- Shields a lidar housing on the sloping front of a robot's cover, and leaves its view open.
- Datum: where the housing's upright axis meets the slope, which rises backward at 25.7°.
- Housing: 128 mm diameter, top 177 above the datum.
- The laser leaves the housing between 110 and 150 up. It must see 100° to each side of straight ahead.
- Two M4 threads in the slope, at 74 to each side and 98 behind the axis, measured level.
- The slope has a hole of 134 round the housing, to be covered.
- Rain, sun and hosing; light knocks only.
- Zone 1, IIB: at most 0.01 m² of bare insulating surface. The slope's surface beneath is conductive and earthed.
- 60 a year.

The view asks for a slot round more than half the cover, under a closed top. A moulding tool would need slides for that, too much for 60 a year, so it is printed in PA12 powder.

Walls are 3 mm. The front is a half round of radius 68, which leaves 1 mm round the housing; straight sides run back to a wall 85 behind the axis, and the ceiling clears the housing by 5. The window is 43 mm high, from 108 to 151, and ends 27 behind the axis: 90° + atan(27/68) = 112° to each side. The U of wall behind it carries the top.

A foot 3 mm thick follows the slope, covers the hole and takes the two screws at its rear corners; its front edge only rests. The surface is over the static limit, so conductive primer coats it all and meets the slope bare under the foot.

The part in CadQuery (millimetres):

```python
"""Turret cover, drawn in the robot's coordinates: the brief's datum lies at (0, -307, 471.6), z points up and the front looks toward -y."""

import math
import cadquery as cq

CLEAR = {3: 3.4, 4: 4.5, 5: 5.5, 6: 6.6, 8: 9, 10: 11, 12: 13.5}  # ISO 273 medium
SHELL_T = 3
BRIM_TOP = 410
GLACIS_Y = -435
BONNET_Y = -165
BONNET_TOP = 540
TURRET_Y, TURRET_R, TURRET_BACK, TURRET_TOP, TURRET_WINDOW, TURRET_WINDOW_BACK = -307, 68, 85, 657, (580, 623), 27
TURRET_FOOT_R, TURRET_FOOT_BACK, TURRET_SCREW = 80, 112, (74, -209)

GLACIS = cq.Plane((0, GLACIS_Y, BRIM_TOP), (1, 0, 0), (0, BRIM_TOP - BONNET_TOP, BONNET_Y - GLACIS_Y))


def on_glacis(x, y):
    """The point of the glacis above (x, y), in the glacis's own coordinates."""
    run, rise = BONNET_Y - GLACIS_Y, BONNET_TOP - BRIM_TOP
    return x, (y - GLACIS_Y) * math.hypot(run, rise) / run


TURRET_PLACES = [on_glacis(s * TURRET_SCREW[0], TURRET_SCREW[1]) for s in (-1, 1)]


def turret_block(radius, back, corner, height):
    """Upright block with a round front and rounded back corners."""
    return (
        cq.Workplane("XY", origin=(0, TURRET_Y, BRIM_TOP))
        .moveTo(-radius, 0)
        .threePointArc((0, -radius), (radius, 0))
        .lineTo(radius, back)
        .lineTo(-radius, back)
        .close()
        .extrude(height)
        .edges("|Z and >Y")
        .fillet(corner)
    )


high = TURRET_TOP - BRIM_TOP

foot = turret_block(TURRET_FOOT_R, TURRET_FOOT_BACK, 5, high).intersect(
    cq.Workplane(GLACIS).rect(1000, 1000).extrude(SHELL_T)
)
turret = (
    turret_block(TURRET_R, TURRET_BACK, 8, high)
    .faces(">Z")
    .edges()
    .fillet(SHELL_T)
    .cut(cq.Workplane(GLACIS).rect(1000, 1000).extrude(-300))
)
inside = turret_block(TURRET_R - SHELL_T, TURRET_BACK - SHELL_T, 8 - SHELL_T, high - SHELL_T)
window = cq.Workplane(
    "XY", origin=(0, TURRET_Y + TURRET_WINDOW_BACK - 2 * TURRET_R, TURRET_WINDOW[0])
).box(3 * TURRET_R, 2 * TURRET_R, TURRET_WINDOW[1] - TURRET_WINDOW[0], centered=(True, False, False))
screws = (
    cq.Workplane(GLACIS)
    .workplane(offset=-1)
    .pushPoints(TURRET_PLACES)
    .circle(CLEAR[4] / 2)
    .extrude(SHELL_T + 2)
)

result = turret.union(foot).cut(inside).cut(window).cut(screws)
```
